This is the part of the helicopter's swashplate that does not turn. Three servos push it up, down and askew, and a bearing passes that motion to the ring that turns with the rotor.

Datum: the mast's axis and the plane of the three servo balls. The balls sit at 57 mm radius, at 60, 180 and 300 degrees. Each has a neck 5 mm long and an M3 screw along the radius. At 0 degrees a 4 × 30 mm dowel pin points outward, its inner end at 36 mm; it stops the ring from turning.

The bearing measures 30 × 42 × 7 mm and its upper face is 5 mm above the datum. It has to be held against pull both ways. The turning ring passes 8 mm above the datum.

A stalled servo pushes one ball with 160 N along the mast. We need 300 a year, fit for spray and constant vibration.

With 160 N on long thin arms and little weight to spare, I choose 7075 and mill the ring in one piece, 10 mm thick. The body is 54 mm across, which leaves 6 mm round the bearing.

Three arms 9 mm wide end at 52 mm, so the balls' necks put them at 57. The lever to the body is 30 mm: 160 × 30 = 4.8 N m, or 32 MPa on a section of 9 × 10 mm. Fillets of 3.5 mm ease the arms into the body. Each end is tapped M3.

A fourth arm ends at 46 mm and holds 10 mm of the dowel pin in a hole reamed for a press fit.

The bearing drops in from above onto a 3 mm shoulder. Three M3 button screws beside it keep it from lifting out, each with a washer 7 mm across and 0.5 mm thick under its head. The heads alone can't be trusted to: one 5.7 mm wide at 23.5 mm radius overlaps the bearing by 0.35 mm, and the bearing's rounded edge takes 0.3 mm or more of that, which would leave the retaining compound to hold it alone. The washer reaches 1 mm over the outer ring. The heads stand 1.65 mm high, so with the washers they end 7.15 mm above the datum, 0.85 mm under the turning ring.

CAD program (CadQuery, mm):

```python
"""Still ring. Origin in the plane of its balls."""

import math
import cadquery as cq

TAPPED = 10  # depth of a blind M3 or M4 hole
BEDDED = 0.02  # play of a bearing ring that is set in retaining compound
TIGHT = 0.03
LEAD_IN = 0.4  # chamfer at the mouth of a fitted bore
SWASH_BEARING = (30, 42, 7)  # 6806-2RS
HORN_TOP = 16.6
SERVO_R = 35.4
SERVO_ANGLES = (60, 180, 300)
BALL_NECK = 5
STILL_R = SERVO_R + HORN_TOP + BALL_NECK
PIN_D = 4
PIN_X = 36


def star(radius, arms, thickness):
    """A disc with straight arms: (angle, reach, width)."""
    body = cq.Workplane("XY").circle(radius).extrude(thickness / 2, both=True)
    for angle, reach, width in arms:
        arm = cq.Workplane("XY").box(reach, width, thickness, centered=(False, True, True))
        body = body.union(arm.rotate((0, 0, 0), (0, 0, 1), angle))
    return (
        body.edges("|Z")
        .filter(lambda e: abs(math.hypot(e.Center().x, e.Center().y) - radius) < 1e-4)
        .fillet(3.5)
    )


reach = STILL_R - BALL_NECK
ring = star(27, [(0, PIN_X + 10, 9), *[(a, reach, 9) for a in SERVO_ANGLES]], 10)

# A bearing seat that opens at the top, with a shoulder for the outer ring only
ring = (
    ring.faces(">Z")
    .workplane(origin=(0, 0, 0))
    .cboreHole(SWASH_BEARING[1] - 3, SWASH_BEARING[1] + BEDDED, SWASH_BEARING[2])
    .faces(">Z")
    .edges(cq.selectors.RadiusNthSelector(1))
    .chamfer(LEAD_IN)
)

ball_hole = cq.Workplane("YZ", origin=(reach, 0, 0)).circle(3 / 2).extrude(-TAPPED)
for a in SERVO_ANGLES:
    ring = ring.cut(ball_hole.rotate((0, 0, 0), (0, 0, 1), a))

ring = ring.cut(
    cq.Workplane("YZ", origin=(PIN_X + 10, 0, 0)).circle((PIN_D - TIGHT) / 2).extrude(-12)
)

# screws whose washers, 7 mm across, keep the bearing in
ring = (
    ring.faces(">Z")
    .workplane(origin=(0, 0, 0))
    .polarArray(23.5, SERVO_ANGLES[0], 360, len(SERVO_ANGLES))
    .hole(3)
)

result = ring
```
